A greased gearbox slows a planer's cutterhead to feed speed. This is its first intermediate shaft. Lengths are in mm from the face of the inner bush.

- Two plain bushes, bore 8 and 6 long, have facing ends 42 apart.
- The shaft carries a 60-tooth wheel, bore 10, at 0.5 to 6.5. The cutterhead's pinion drives it.
- It must drive the next shaft, 36 away, at a fifth of its own speed. The wheel there has 60 teeth of module 1 with a profile shift of -0.3 and lies at 7.5 to 13.5.
- Speed is 2,000 rpm. The torque is 0.35 N m when the feed rollers slip.
- Production is 4,000 a year.

A fifth of the speed against 60 teeth means 12 teeth. So few would be undercut, so they get a profile shift of +0.3; with the wheel's -0.3, the centres stay 36 mm apart.

A loose pinion this small would have almost no wall round a 10 mm bore, because its root is only 10.1 mm across. So the teeth are cut on the shaft itself. The same 10.1 mm lies just above the neighbouring 10 mm diameters, and the hob runs out freely at both ends.

The teeth are 8 mm long, from 6.5 to 14.5, and overlap the mating wheel by 1 mm each side. Their inner end is also the shoulder against which the driven wheel is pressed, on a 10.03 mm seat.

The 7.95 mm journals run in the bushes, with 0.4 mm of end play between the shoulders. C45 is turned, hobbed, hardened and ground. The tooth force is only 0.35 / 0.006 = 58 N.

The part in CadQuery (millimetres):

```python
"""First shaft, along z; the face of the inner bush, from which the brief measures, lies at z = 213 (BUSH_IN)."""

import math
import cadquery as cq

EDGE = 0.4  # chamfer on turned corners
PINION = 12
SHIFT = 0.3
BACKLASH = 0.1
BOX_IN = 207
BOX_OUT = 261
BUSH_L = 6
BUSH_IN, BUSH_OUT = BOX_IN + BUSH_L, BOX_OUT - BUSH_L
WHEEL_T = 6
WHEEL_AT = (213.5, 220.5)
SLIDER_AT = 227.5


def polar(r, angle):
    return r * math.cos(math.radians(angle)), r * math.sin(math.radians(angle))


def slope(angle):
    return math.tan(math.radians(angle))


def contour(steps):
    """(r, z) along a shaft that is given as [z, (d, z), (d, z), ...], with its corners chamfered."""
    points, start = [], steps[0]
    sizes = [0] + [d for d, _ in steps[1:]] + [0]
    for before, (d, end), after in zip(sizes, steps[1:], sizes[2:]):
        points += [(d / 2 - EDGE, start), (d / 2, start + EDGE)] if d - before > 2 * EDGE else [(d / 2, start)]
        points += [(d / 2, end - EDGE), (d / 2 - EDGE, end)] if d - after > 2 * EDGE else [(d / 2, end)]
        start = end
    return points


def shaft(steps):
    points = [(0, steps[0]), *contour(steps), (0, steps[-1][1])]
    return cq.Workplane("XZ").polyline(points).close().revolve(360, (0, 0), (0, 1))


def gear(sketch, teeth, shift=0):
    """Involute teeth of module 1, drawn on the given workplane."""
    base, root, tip = teeth / 2 * math.cos(math.radians(20)), teeth / 2 - 1.25 + shift, teeth / 2 + 1 + shift
    involute = lambda r: math.sqrt(r * r / base**2 - 1) - math.acos(base / r)
    half = lambda r: math.degrees((math.pi / 2 + 2 * shift * slope(20) - BACKLASH) / teeth + involute(teeth / 2) - involute(r))
    low = max(base, root + 0.3)
    flank = [(r, half(r)) for r in (low, (low + tip) / 2, tip)]
    foot = (root, half(low) + math.degrees(0.2 / root))
    point = lambda p, side, k=0: polar(p[0], k * 360 / teeth + side * p[1])
    sketch = sketch.moveTo(*point(flank[0], -1))
    for k in range(teeth):
        if k:
            sketch = sketch.lineTo(*point(flank[0], -1, k))
        sketch = (
            sketch.threePointArc(point(flank[1], -1, k), point(flank[2], -1, k))
            .lineTo(*point(flank[2], 1, k))
            .threePointArc(point(flank[1], 1, k), point(flank[0], 1, k))
            .lineTo(*point(foot, 1, k))
            .lineTo(*point(foot, -1, k + 1))
        )
    return sketch.close()


PINION_D = PINION + 2 + 2 * SHIFT
JOURNAL, SHAFT_IN, SHAFT_OUT = 7.95, BUSH_IN + 0.2, BUSH_OUT - 0.2
FIRST_SHAFT = [BOX_IN + 0.5, (JOURNAL, SHAFT_IN), (10.03, WHEEL_AT[0] + WHEEL_T), (PINION_D, SLIDER_AT), (10, SHAFT_OUT), (JOURNAL, BOX_OUT - 0.5)]

teeth = (WHEEL_AT[0] + WHEEL_T, SLIDER_AT)

# a ring with the gear as its hole
ring = cq.Workplane("XY", origin=(0, 0, teeth[0])).circle(PINION_D / 2 + 1)
gaps = gear(ring, PINION, SHIFT).extrude(teeth[1] - teeth[0])

result = shaft(FIRST_SHAFT).cut(gaps)
```
